An operator lifts a row of slitting razors out of the film, and lowers them again, with a flat steel hand lever that swings through 45°. Design the piece that the hand holds: it stands square on the lever's face, 155 mm from the pivot, where an M10 × 30 countersunk screw comes through the 10 mm plate from behind. Allow for a pull of 100 N at its far end and for bare hands in a dry hall; the yearly need is 60.

The lever needs something to hold that stays tight and has no sharp edges. I turn it from S235 bar, 24 mm across and 45 mm long, which gives room for two fingers. Both ends have 3 mm chamfers.

The screw stands 30 − 10 = 20 mm out of the lever, and the M10 thread is 28 mm deep, so the screw clamps before it reaches the bottom. The other 17 mm stay solid, which leaves the outer end closed.

A pull of 100 N at the tip gives 100 N × 45 mm = 4.5 Nm at the lever. Even if the screw took all of it at its thread root, that would be 4,500 / 53 mm³ = 85 MPa. Zinc plating keeps the steel from rusting under bare hands.

CAD program (build123d, mm):

```python
"""Razor grip."""

from build123d import *

post_tap_depth = 28


def outline(*corners):
    """A polygon of corners (u, v) or (u, v, radius)."""
    with BuildSketch() as sketch:
        Polygon(*[c[:2] for c in corners], align=None)
        for u, v, r in [c for c in corners if len(c) == 3]:
            fillet(sketch.vertices().sort_by_distance((u, v, 0))[0], r)
    return sketch.sketch


def turned(start, *steps, bore=0, edge=0.5, lead=0):
    """The half section of a round piece along z: steps (diameter, up to z) from start; the bore is a diameter or such steps.
    edge and lead are the chamfers at both ends of the outside and of the bore."""
    def stairs(rows, cut):
        points = [p for (d, z1), z0 in zip(rows, [start] + [z for _, z in rows]) for p in ((d / 2, z0), (d / 2, z1))]
        (r0, z0), (r1, z1) = points[0], points[-1]
        return [(r0 - cut, z0), (r0, z0 + abs(cut)), *points[1:-1], (r1, z1 - abs(cut)), (r1 - cut, z1)] if cut else points
    return Plane.XZ * outline(*stairs(steps, edge), *stairs(bore if isinstance(bore, list) else [(bore, steps[-1][1])], -lead)[::-1])


with BuildPart() as part:
    revolve(turned(0, (24, 45), bore=[(10, post_tap_depth), (0, 45)], edge=3), Axis.Z)

result = part.part
```
